- Raises a 3 g mechanical bird from lying to upright in under half a second.
- Datum: the axis about which the bird's carrier tips, with x toward the back of the box and z up. The bird's weight acts 19 mm from it.
- Room along the axis: 2.65 mm, between the carrier and a fixed cheek. A brass sleeve of 2.3 mm fills the middle.
- Hole in the carrier: 0.4 mm, 2.4 mm straight above the axis when the bird is up.
- Hole in the cheek: 0.4 mm, 4.3 mm from the axis, toward -x and 3° below level.
- The carrier tips up to 76° toward +x when another mechanism folds the bird. It must still press on its stop when upright.
- Thousands of cycles, dry rooms, 200 a year.

Lying down, the bird needs 0.03 N x 19 mm = 0.6 N mm. A coil round the sleeve gives this in the narrow gap, where a straight wire would have no length to bend.

I use 0.25 mm spring wire on a mean radius of 1.35 mm, with about 4.4 turns. The coil takes roughly 1.5 of the 2.65 mm. It gives close to 0.0185 N mm per degree. It is set 45° past its fitted position, so about 0.8 N mm hold the bird on its stop, and 2.2 N mm act when it is folded.

Folding opens the coil, so it cannot grip the sleeve. The wire then sees about 1,450 MPa, which calls for hard-drawn spring wire.

Each leg runs straight from the coil and ends in a short hook along the axis, one at 2.4 mm for the carrier and one at 4.3 mm for the cheek. The hooks need no other fixing. The whole spring is bent from one wire.

The part in FreeCAD (millimetres):

```python
"""Lift spring, drawn as fitted with the bird up.

The origin is on the tipping axis, 0.7 from the carrier. Here z runs along that axis from the carrier to the cheek,
x points up to the carrier's hole, and y is the brief's x.
"""

import math

import FreeCAD as App
import Part
from FreeCAD import Vector


def polar(radius, angle):
    return radius * math.cos(math.radians(angle)), radius * math.sin(math.radians(angle))


def sin(angle):
    return math.sin(math.radians(angle))


def cos(angle):
    return math.cos(math.radians(angle))


SPRING_ARM = 4.3
SHORT_ARM = 2.4
LIFT_LEGS = (90, 183)  # bearings in the brief's x and z of a torsion spring's moving and fixed leg


def bent_wire(d, start, heading, toward, moves):
    """Wire led as the bender does it: ("FEED", length), ("TURN", angle), ("BEND", angle, radius). A coil, with a pitch as well, shows as a ring."""
    at, heading, toward = Vector(*start), Vector(*heading), Vector(*toward)
    section = Part.Face(Part.Wire(Part.Circle(at, heading, d / 2).toShape()))
    pieces = []
    for word, amount, *rest in moves:
        normal = heading.cross(toward)
        if word == "FEED":
            step = heading * amount
            pieces.append(section.extrude(step))
            section = section.translated(step)
            at = at + step
        elif word == "TURN":
            toward = toward * cos(amount) + normal * sin(amount)
        elif word == "BEND":
            radius = rest[0]
            centre = at + toward * radius
            end = centre + (heading * sin(amount) - toward * cos(amount)) * radius
            if len(rest) > 1:
                rise = rest[1] * amount / 360
                base = centre - normal * math.copysign(0.55 * d, rise)
                height = abs(rise) + 1.1 * d
                outer = Part.makeCylinder(radius + 0.55 * d, height, base, normal * rise)
                inner = Part.makeCylinder(radius - 0.55 * d, height, base, normal * rise)
                pieces.append(outer.cut(inner))
                section = section.rotated(centre, normal, amount).translated(normal * rise)
                end = end + normal * rise
            else:
                pieces.append(section.revolve(centre, normal, amount))
                section = section.rotated(centre, normal, amount)
            at, heading, toward = end, heading * cos(amount) + toward * sin(amount), toward * cos(amount) - heading * sin(amount)
    return pieces[0].multiFuse(pieces[1:]).removeSplitter()


def torsion(d, radius, coils, pitch, arms, legs):
    """A torsion spring about z, with a hook at the end of each leg; the first is on +x. The sign of the pitch is its hand."""
    hand, bend, hook = math.copysign(1, pitch), 2 * d, 0.8
    leans = [math.degrees(math.asin(radius / arm)) for arm in arms]
    runs = [math.sqrt(arm**2 - radius**2) - bend for arm in arms]
    return d, (arms[0], 0, -hook - bend), (0, 0, 1), (*polar(1, 180 - hand * leans[0]), 0), [
        ("FEED", hook),
        ("BEND", 90, bend),
        ("FEED", runs[0]),
        ("TURN", 90 * hand),
        ("BEND", 360 * coils + 180 + sum(leans) + hand * (legs[0] - legs[1]), radius, pitch),
        ("FEED", runs[1]),
        ("TURN", 90 * hand),
        ("BEND", 90, bend),
        ("FEED", hook),
    ]


result = bent_wire(*torsion(0.25, 1.35, 4, 0.27, (SHORT_ARM, SPRING_ARM), LIFT_LEGS))
Part.show(result)
```
